Needed: the link between a motor's shaft and the steel plate that carries a stirrer's two drive magnets. Heights are in mm above the motor's face.
- Shaft: 3.17 mm across, ending at 20. A flat, 1.2 mm from the axis, runs from 8 to the end.
- Magnet plate: 1.5 mm thick with a 6.06 mm hole. Its underside must sit at 21.5, because the magnets run only 3.2 mm below a hot tray. Assembly should reach this height without a gauge.
- Above the plate, the magnets leave a space 13 mm across round the axis.
- The motor's raised boss and screw heads reach up to 3.9.
- Up to 2,000 rpm. The magnetic coupling slips at an estimated 3.7 N mm.
- The plate is fixed for good; the shaft must come out again for service.
- 20,000 a year, in a warm, dry housing.

The magnets' height matters most here, so I let the shaft's end set it. The bore is blind, 3.2 mm across and 10.5 mm deep, and ends on a small shoulder left by the 2.8 mm pilot drill. The hub is pushed on until the shaft seats there. Its top face, 12 mm from the lower end, then lies 1.5 mm above the shaft's end, at 21.5 mm.

It is turned from C260 brass, which is ductile enough to stake without cracking. A 6 mm spigot goes through the magnet plate, and its end is spread to 7.4 mm over the hole. The 11 mm body leaves a seat 2.5 mm wide under the plate, to hold it square.

An M3 cross hole, 5 mm from the lower end, takes a set screw onto the shaft's flat. The body's radius is 5.5 mm, so a 4 mm screw resting on the flat ends at 5.2 mm and doesn't stick out while it spins.

CAD program (build123d, mm):

```python
"""Hub, drawn as staked to the magnet plate; it is turned with a plain 6 mm spigot, about 2.6 mm long.

z = 0 is its lower end, 9.5 mm above the motor's face.
"""

from build123d import *

HUB_D, HUB_L, HUB_BORE, SET_SCREW_Z = 11, 12, 3.2, 5
HUB_DEPTH, HUB_PILOT = 10.5, (2.8, 11.2)  # the bore's floor sits on the shaft's end and sets the magnets' height
SPIGOT_D, STAKE_D, STAKE_H = 6, 7.4, 0.7
CARRIER_T = 1.5
TAP_DRILL = {3: 2.5, 4: 3.3, 5: 4.2, 6: 5}
UP, DOWN = (Align.CENTER, Align.CENTER, Align.MIN), (Align.CENTER, Align.CENTER, Align.MAX)


def bore(d, depth, thread=0):
    """A drilled hole down from z = 0, with the drill's point, tapped to the depth thread."""
    r = (TAP_DRILL[d] if thread else d) / 2
    with BuildPart(mode=Mode.PRIVATE) as hole:
        Cylinder(r, depth, align=DOWN)
        with Locations((0, 0, -depth)):
            Cone(0, r, 0.6 * r, align=DOWN)
        if thread:
            Cylinder(d / 2, thread, align=DOWN)
    return hole.part


head = (STAKE_D, STAKE_H)

with BuildPart() as hub:
    Cylinder(HUB_D / 2, HUB_L, align=UP)
    Cylinder(SPIGOT_D / 2, HUB_L + CARRIER_T, align=UP)
    with Locations((0, 0, HUB_L + CARRIER_T)):
        Cylinder(head[0] / 2, head[1], align=UP)
    with Locations(Rot(180, 0, 0)):
        add(bore(*HUB_PILOT), mode=Mode.SUBTRACT)
        Cylinder(HUB_BORE / 2, HUB_DEPTH, align=DOWN, mode=Mode.SUBTRACT)
    with Locations(Pos(0, 0, SET_SCREW_Z) * Rot(90, 0, 0)):
        Cylinder(1.5, HUB_D, align=UP, mode=Mode.SUBTRACT)

result = hub.part
```
